Please design the seat half of a small oil valve that must not creep when shut. Zero is the centre of a 2 mm high-pressure port in the side of its bore; plus is outward. The bore is 8.0 mm inside −1.4, 8.5 mm from there to 4.8, and 12 mm from 4.8 to 9.7, which leaves room for the shim. Its inner end, at −7.5, opens into a low-pressure gallery. A hardened pin with a 90° point and 2 mm stem closes the valve under a 4.1 N spring and lifts by 0.2 mm. Oil should force it open at 325 bar. The pin has a 4 mm collar that starts 6.4 mm above the seat, and the plunger's face is 7.2 mm above the seat. A solenoid tube with a 7.1 mm bore joins from outside, its end face at about 5.5, with a graded shim ring of 7.2 x 10 mm between. Both pieces go in as one cartridge. Each ankle has two, so 2,400 a year.

Spring and relief pressure fix the seat: 4.1 N / 32.5 MPa = 0.126 mm², a hole of 0.4 mm. Its edge must stay sharp and tight under a hard point, so the sleeve is 420 stainless, turned, hardened to 50 HRC, ground outside and lapped at the seat.

Oil enters a groove at the port, passes a 1 mm cross hole and rises through the seat into a 4.4 mm chamber, which clears the pin's collar. Two 1 mm holes beside the seat take it back through the nose to the gallery. They have twelve times the seat's area, so the seat alone restricts the flow.

A groove on each side of the port holds an O-ring and a backup ring. The outside steps from 7.96 to 8.46 mm, so the nose's O-ring passes the port's edge uncut. That step also pushes the sleeve outward with about 210 N at relief, which the shoulder at 5.2 passes through the shim to the solenoid. A 7.12 mm spigot presses into the tube.

The part in CadQuery (millimetres):

```python
"""Valve sleeve. Oil comes in by the cross hole, rises through the seat, and leaves by two holes in the nose. The chamber and the solenoid see only the gallery's 2.5 bar."""

import math
import cadquery as cq

PRESS = 0.02
RUN = 0.04
SLEEVE_D, SLEEVE_NOSE_D, SLEEVE_FROM, SLEEVE_SHOULDER, SLEEVE_TO = 8.5, 8, -5, 5.2, 8.5  # stepped, so that the nose's O-ring passes the port uncut
SLEEVE_GROOVES = [(6.4, -4.1, -1.7), (6.4, -0.9, 0.9), (6.9, 1.7, 4.1)]  # diameter, from, to: O-ring, oil, O-ring
SEAT_D, SEAT_Z, CHAMBER_D, FUNNEL, CROSS_HOLE_D, RETURN_D, RETURN_R = 0.4, 1.8, 4.4, 118, 1, 1, 1.6
CHAMBER_Z = SEAT_Z + (CHAMBER_D - SEAT_D) / 2 / math.tan(math.radians(FUNNEL / 2))
TUBE_BORE = 7.1


def band(inner, outer, start, end):
    """The ring that a groove takes out."""
    return cq.Workplane("XY", origin=(0, 0, start)).circle(outer / 2).circle(inner / 2).extrude(end - start)


sleeve = cq.Workplane("XY")
for d, start, end in ((SLEEVE_NOSE_D - RUN, SLEEVE_FROM, 0), (SLEEVE_D - RUN, 0, SLEEVE_SHOULDER), (TUBE_BORE + PRESS, SLEEVE_SHOULDER, SLEEVE_TO)):
    sleeve = sleeve.union(cq.Workplane("XY", origin=(0, 0, start)).circle(d / 2).extrude(end - start))
sleeve = sleeve.faces("<Z or >Z").edges().chamfer(0.3)

for d, start, end in SLEEVE_GROOVES:
    sleeve = sleeve.cut(band(d, SLEEVE_D, start, end))

# seat, funnel and chamber
bore = (
    cq.Workplane("XZ")
    .polyline([
        (0, 0),
        (SEAT_D / 2, 0),
        (SEAT_D / 2, SEAT_Z),
        (CHAMBER_D / 2, CHAMBER_Z),
        (CHAMBER_D / 2, SLEEVE_TO),
        (0, SLEEVE_TO),
    ])
    .close()
    .revolve(360, (0, 0, 0), (0, 1, 0))
)
cross_hole = cq.Workplane("YZ").circle(CROSS_HOLE_D / 2).extrude(SLEEVE_D, both=True)
returns = (
    cq.Workplane("XY")
    .pushPoints([(0, -RETURN_R), (0, RETURN_R)])
    .circle(RETURN_D / 2)
    .extrude(2 * SLEEVE_TO, both=True)
)

result = sleeve.cut(bore).cut(cross_hole).cut(returns)
```
